- Rear lid of a servo motor, taken off to reach the resolver and its plugs.
- Datum: joint face z = 0 on the shaft axis, z rearward, mm.
- The housing in front has a cross outline, 96 over arms 59 wide, and an 82 register 2 deep.
- That housing's hollow breaks through the register in each arm: out to x = 43.3 for 12.8 either side of the arm's middle, then slanting back to x = 38, y = ±16, and each quarter turn. The seal must pass outside it.
- M4 threads in that housing at (42.5, -24) and each quarter turn, 8.5 deep from z = 0.
- Notches for that housing's own screw heads open into its joint face: x over 38 and y over 19, with a 4.5 corner radius, and each quarter turn. The seal must pass inside them too.
- A 1.5 mm O-ring cord seals the joint, inside the screws.
- The turning shaft end reaches z = 1; keep at least 2 clear of it.
- Room behind: up to z = 20, screw heads included.
- IP64, 40 °C air, knocks in a parcel.
- 20,000 a year.

Only the joint needs accuracy, so the A380 die casting is turned and grooved on that one side and is otherwise only painted. The screw holes are cored, tapering from 5.0 to about 4.5 mm, and an M4 passes without drilling.

The cover is 8 mm deep with a 3.5 mm end wall. The hollow behind the joint leaves 3.5 mm beyond the shaft end. A spigot of 81.96 mm, 1.8 mm long, centres it in the register and stops short of the bottom, so the flat faces meet.

The O-ring groove follows the inner edge, in the arms 1.2 mm outside the housing's hollow, and passes inside the screws and, by about 1 mm, inside the housing's notches; at 1.15 mm deep it squeezes the cord by 0.35 mm. The M4 × 14 screws engage 7 mm. Their heads sit in notches only 1 mm deep and stand 3 mm proud, to z = 11.

CAD program (build123d, mm):

```python
"""Cover."""

import functools
import math
from build123d import *

FRAME = 96
ARM = 59
HOLLOW_R = 7
EDGE_R = 2
COVER_AT = 183
LENGTH = 191
COVER_L = LENGTH - COVER_AT
DRAFT = 0.6  # outside, doubled on this cover
CORE_DRAFT = 1.3
PIN_DRAFT = 1
STOCK = 0.5  # on machined faces
CAST_R = 1  # inside corners and the outer rear edge
ROOM_R = 39.3  # the hollow, with a lobe into each arm
LOBE_TOP, LOBE_NARROW, LOBE_WIDE, LOBE_SLANT = 42.7, 12.5, 24.2, 30
LOBE_R, LOBE_BLEND = 3, 8
REGISTER_D = 82
SPIGOT_PLAY, SPIGOT_L = 0.04, 1.8
LEAD_IN = 0.4
GROOVE_W = 2
GROOVE_DEEP = 1.15
GROOVE_OFF = 2.8
FLANGE_D = 120
COVER_SCREW_AT = (42.5, -24)
COVER_NOTCH = (38, 19.5, 4.5, 1)
M4_HOLE = 4.5
COVER_WALL = 3.5


def polar(radius, angle):
    return radius * math.cos(math.radians(angle)), radius * math.sin(math.radians(angle))


def spun(point, angle):
    """The point turned about the origin."""
    c, s = polar(1, angle)
    return (point[0] * c - point[1] * s, point[0] * s + point[1] * c, *point[2:])


def pinwheel(point):
    """The same place in each of the four arms."""
    return [spun(point, 90 * k) for k in range(4)]


def rounded_polygon(corners):
    """A sketch through corners (x, y, radius)."""
    with BuildSketch() as shape:
        Polygon(*[c[:2] for c in corners], align=None)
        for radius in sorted({c[2] for c in corners} - {0}):
            fillet([v for v in shape.vertices() if any(c[2] == radius and math.dist((v.X, v.Y), c[:2]) < 1e-4 for c in corners)], radius)
    return shape.sketch


def half_section(points):
    """A sketch through (radius, z), to be revolved about z."""
    with BuildSketch(Plane.XZ) as shape:
        Polygon(*points, align=None)
    return shape.sketch


def drafted(sketch, start, end, angle, tip=0):
    """A prism from z = start to z = end that narrows by the draft angle; tip rounds its far edge."""
    with BuildPart() as prism:
        extrude(sketch, amount=abs(end - start), dir=(0, 0, 1), taper=angle)
        if tip:
            fillet(prism.edges().group_by(Axis.Z)[-1], tip)
    return Pos(0, 0, start) * (prism.part if end > start else prism.part.mirror(Plane.XY))


def cone(d, start, end, angle=CORE_DRAFT, tip=0):
    """A drafted boss or core pin, d across at z = start."""
    with BuildSketch() as disc:
        Circle(d / 2)
    return drafted(disc.sketch, start, end, angle, tip)


def cross_corners():
    arm = [(FRAME / 2, -ARM / 2, EDGE_R), (FRAME / 2, ARM / 2, EDGE_R), (ARM / 2, ARM / 2, HOLLOW_R)]
    return [spun(c, 90 * k) for k in range(4) for c in arm]


def cross():
    return rounded_polygon(cross_corners())


def lobe_side(half, slant, grow):
    """Where the arcs and the line of a lobe's side meet, from its top down to the round of the room."""
    normal, along = Vector(*polar(1, 90 - slant)), Vector(*polar(1, -slant))
    out = normal.dot(Vector(LOBE_TOP, half))
    tip = Vector(LOBE_TOP - LOBE_R, half - LOBE_R * math.tan(math.radians(45 - slant / 2)))
    blend = normal * (out + LOBE_BLEND) + along * math.sqrt((ROOM_R + LOBE_BLEND) ** 2 - (out + LOBE_BLEND) ** 2)
    points = [tip + Vector(LOBE_R + grow, 0), tip + normal * (LOBE_R + grow), blend - normal * (LOBE_BLEND - grow), blend.normalized() * (ROOM_R + grow)]
    return [(p.X, p.Y) for p in points]


def room_path(wide, grow=0):
    """Inside of the castings, anticlockwise, as (x, y, radius of the arc that ends there; 0 for a line).
    Each lobe slants past a screw on one side, and if wide it fills the arm's other corner."""
    slanted = lobe_side(LOBE_NARROW, LOBE_SLANT, grow)
    points = [(x, -y) for x, y in reversed(slanted)] + (lobe_side(LOBE_WIDE, 0, grow) if wide else slanted)
    radii = [ROOM_R + grow, grow - LOBE_BLEND, 0, LOBE_R + grow, 0, LOBE_R + grow, 0, grow - LOBE_BLEND]
    return [spun((*p, r), 90 * k) for k in range(4) for p, r in zip(points, radii)]


def room(wide, grow=0):
    path = room_path(wide, grow)
    with BuildSketch() as shape:
        with BuildLine():
            for start, (x, y, radius) in zip(path[-1:] + path, path):
                if radius:
                    RadiusArc(start[:2], (x, y), -radius)
                else:
                    Line(start[:2], (x, y))
        make_face()
    return shape.sketch


def groove(wide):
    """The O-ring's groove round the room."""
    return room(wide, GROOVE_OFF + GROOVE_W / 2) - room(wide, GROOVE_OFF - GROOVE_W / 2)


def notches(size, screw, face):
    """Room for four screw heads, open to the side and to the rear face."""
    floor, side, radius, length = size
    hand, far = math.copysign(1, screw[1]), FRAME / 2 + 5
    corners = [(floor, hand * side, radius), (far, hand * side, 0), (far, hand * (ARM / 2 + 7), 0), (floor, hand * (ARM / 2 + 7), 0)]
    with BuildPart() as cuts:
        with PolarLocations(0, 4):
            add(drafted(rounded_polygon(corners[:: int(hand)]), face + 1, face - length, PIN_DRAFT))
    return cuts.part


def spigot_cut(way):
    """What the tool takes off a joint face at z = 0 and round its spigot, which points along way."""
    r, far = (REGISTER_D - SPIGOT_PLAY) / 2, FLANGE_D / 2
    points = [(far, 0), (r, 0), (r, SPIGOT_L - LEAD_IN), (r - LEAD_IN, SPIGOT_L), (ROOM_R - 2, SPIGOT_L), (ROOM_R - 2, SPIGOT_L + 1), (far, SPIGOT_L + 1)]
    return half_section([(x, way * z) for x, z in points])


COVER_SEAT = COVER_L - COVER_NOTCH[3]


@functools.cache
def cover_casting():
    with BuildPart() as casting:
        add(drafted(cross(), -STOCK, COVER_L, 2 * DRAFT, CAST_R))
        add(cone(REGISTER_D + 3 * STOCK, -STOCK, -STOCK - SPIGOT_L, 3))
        add(drafted(room(False), -STOCK - SPIGOT_L, COVER_L - COVER_WALL, 3, CAST_R), mode=Mode.SUBTRACT)
        add(notches(COVER_NOTCH, COVER_SCREW_AT, COVER_L), mode=Mode.SUBTRACT)
        with Locations(*pinwheel(COVER_SCREW_AT)):
            add(cone(M4_HOLE + 0.5, -STOCK, COVER_SEAT, 2), mode=Mode.SUBTRACT)
    return casting.part


with BuildPart() as cover:
    add(cover_casting())
    revolve(spigot_cut(-1), Axis.Z, mode=Mode.SUBTRACT)
    extrude(groove(False), amount=GROOVE_DEEP, dir=(0, 0, 1), mode=Mode.SUBTRACT)

result = cover.part
```
